- Holds the front roller of a floor robot and swivels with it. It is also the first thing that meets a 10 mm door sill.
- Datum: swivel axis at the robot's flat underside; z up, floor at z −9 mm.
- Roller: radius 11 mm, 20 mm wide, centre 7 mm behind the swivel at z 2, on a steel axle of 3 x 28 mm.
- Swivel stem: steel, 4 mm, knurled below, reaching down to z 14; above z 21 it turns in the chassis.
- Chassis well: radius 20.8 mm at z 12, roof at z 21, PC-ABS.
- Load: 7 N running, 25 N if the robot is set down on its nose.
- Hair, grit and damp; swivels endlessly.
- 50,000 a year.

This piece must slide twice: on the roof of its well as it swivels, and over sills. Acetal does both with little friction, and it is springy enough to grip pressed steel pins.

Outside it is a dome of 20 mm radius, 0.8 mm clear of the well. It reaches down to z −4.6, and where a 10 mm sill strikes, its flank rises at 34°, so the push lifts the nose. The skin is 1.8 mm, thinning to 1.6 mm on the flank.

Inside, a box with 1.7 mm walls leaves the roller about 0.7 mm in front, 0.9 mm above and 0.5 mm at each end. Behind the roller the box breaks out through the flank, up to between z 3 and z 4, and the wall above tapers to an edge there. The roller stands 0.3 mm out of this opening at axle height and more below, 1.7 mm at z 1, still 3 mm clear of the well. Bosses of 6.5 mm hold the axle in 2.95 mm holes, a 0.05 mm press. The stem goes 6.8 mm deep into a central boss with the same press. That boss ends 0.2 mm under the well's roof and takes the weight there.

All else draws up or down; only the axle holes need two side pins in the mould.

CAD program (build123d, mm):

```python
"""Caster cup."""

from functools import cache
from build123d import *

ADD, CUT, KEEP = Mode.ADD, Mode.SUBTRACT, Mode.INTERSECT
DRAFT = 0.7
CLEARANCE = 9  # the underside above the floor when it runs
H_RECESS = 21
R_CUP = 20
TRAIL, R_ROLLER, ROLLER_W = 7, 11, 20
H_ROLLER = R_ROLLER - CLEARANCE
STEM_D = 4
ROLLER_AXLE = (3, 28)
H_STEM = (14, 35)


def poly(points, r=0):
    """A polygon; r rounds all its corners, or is a radius for each."""
    area = sum(a[0] * b[1] - a[1] * b[0] for a, b in zip(points, points[1:] + points[:1]))
    with BuildSketch() as s:
        Polygon(*(points if area > 0 else points[::-1]), align=None)
        radii = r if isinstance(r, (list, tuple)) else [r] * len(points)
        for size in sorted(set(radii) - {0}):
            fillet([s.vertices().sort_by_distance((*p, 0))[0] for p, k in zip(points, radii) if k == size], size)
    return s.sketch


def rect(x0, x1, y0, y1, r=0, grow=0):
    x0, x1, y0, y1 = min(x0, x1) - grow, max(x0, x1) + grow, min(y0, y1) - grow, max(y0, y1) + grow
    return poly([(x0, y0), (x1, y0), (x1, y1), (x0, y1)], r)


def disc(r, at=(0, 0)):
    with BuildSketch() as s:
        with Locations(at):
            Circle(r)
    return s.sketch


def joined(*sketches, within=None, less=(), r=0):
    """Sketches added, trimmed and cut; r rounds the corners that this leaves."""
    with BuildSketch() as s:
        for one in sketches:
            add(one)
        if within:
            add(within, mode=KEEP)
        for one in less:
            add(one, mode=CUT)
        if r:
            def sharp(v):
                a, b = (e.tangent_at(0 if (e @ 0 - Vector(v)).length < 1e-4 else 1) for e in s.edges() if e.distance_to(v) < 1e-4)
                return abs(a.dot(b)) < 0.98
            fillet([v for v in s.vertices() if sharp(v)], r)
    return s.sketch


def rise(sketches, z0, z1, mode=ADD, draft=DRAFT, on=Plane.XY):
    """Extrudes from z0 to z1, narrowing toward z1 by the draft."""
    way = on.z_dir * (1 if z1 > z0 else -1)
    faces = [f.moved(on.offset(z0).location) for s in (sketches if isinstance(sketches, list) else [sketches]) for f in s.faces()]
    faces = [f if f.normal_at().dot(way) > 0 else -f for f in faces]
    return extrude(faces, abs(z1 - z0), taper=draft, mode=mode)


def slab(sketches, z0, z1, mode=ADD, on=Plane.XY):
    return rise(sketches, z0, z1, mode, 0, on)


def posts(points, d, z0, z1, mode=ADD, draft=DRAFT, on=Plane.XY):
    return rise([disc(d / 2, p) for p in points], z0, z1, mode, draft, on)


def holes(points, d, z0, z1, on=Plane.XY):
    return posts(points, d, z0, z1, CUT, 0, on)


def lathe(profile, at=((0, 0),), mode=ADD, start=0, arc=360):
    """Revolves a profile (radius, height) about upright axes."""
    face = (poly(profile) if isinstance(profile, list) else profile).face().moved(Plane.XZ.location).rotate(Axis.Z, start)
    solid = revolve(face, Axis.Z, arc, mode=Mode.PRIVATE)
    with Locations(*at):
        add(solid, mode=mode)


SIDEWAYS = Plane.XZ  # sketch in (x, height), extruded toward -y


def roller_room(t):
    with BuildPart() as p:
        rise(rect(TRAIL - R_ROLLER - 0.8 - t, TRAIL + R_ROLLER + 0.8 + t, -ROLLER_W / 2 - 0.6 - t, ROLLER_W / 2 + 0.6 + t, 7 + t), -8, 20)
        slab(joined(disc(R_ROLLER + 0.9 + t, (TRAIL, H_ROLLER)), rect(-20, 30, -9, H_ROLLER)), -20, 20, KEEP, SIDEWAYS)
    return p.part


def dome(t):
    with BuildPart() as p:
        lathe(poly([(0, -4.6 + t), (8, -4.6 + t), (R_CUP - t - 0.1, 3.5 + t / 2), (R_CUP - t, 12), (0, 12)], [0, 16 - t, 6 - t, 0, 0]))
    return p.part


@cache
def make_caster_cup():
    with BuildPart() as p:
        add(dome(0))
        add(dome(1.8), mode=CUT)
        with BuildPart():
            add(roller_room(1.7))
            posts([(TRAIL, H_ROLLER)], 6.5, -14, 14, draft=0, on=SIDEWAYS)
            slab(rect(TRAIL - 3.25, TRAIL + 3.25, -14, 14), -8, H_ROLLER)
            with BuildPart(mode=KEEP):
                add(dome(0.8))
                slab(disc(R_CUP - 0.8), 12, 20)
        posts([(0, 0)], 8.4, 9, H_RECESS - 0.2)
        add(roller_room(0), mode=CUT)
        holes([(0, 0)], STEM_D - 0.05, H_STEM[0], H_RECESS)
        holes([(TRAIL, H_ROLLER)], ROLLER_AXLE[0] - 0.05, -20, 20, SIDEWAYS)
    return p.part


result = make_caster_cup()
```
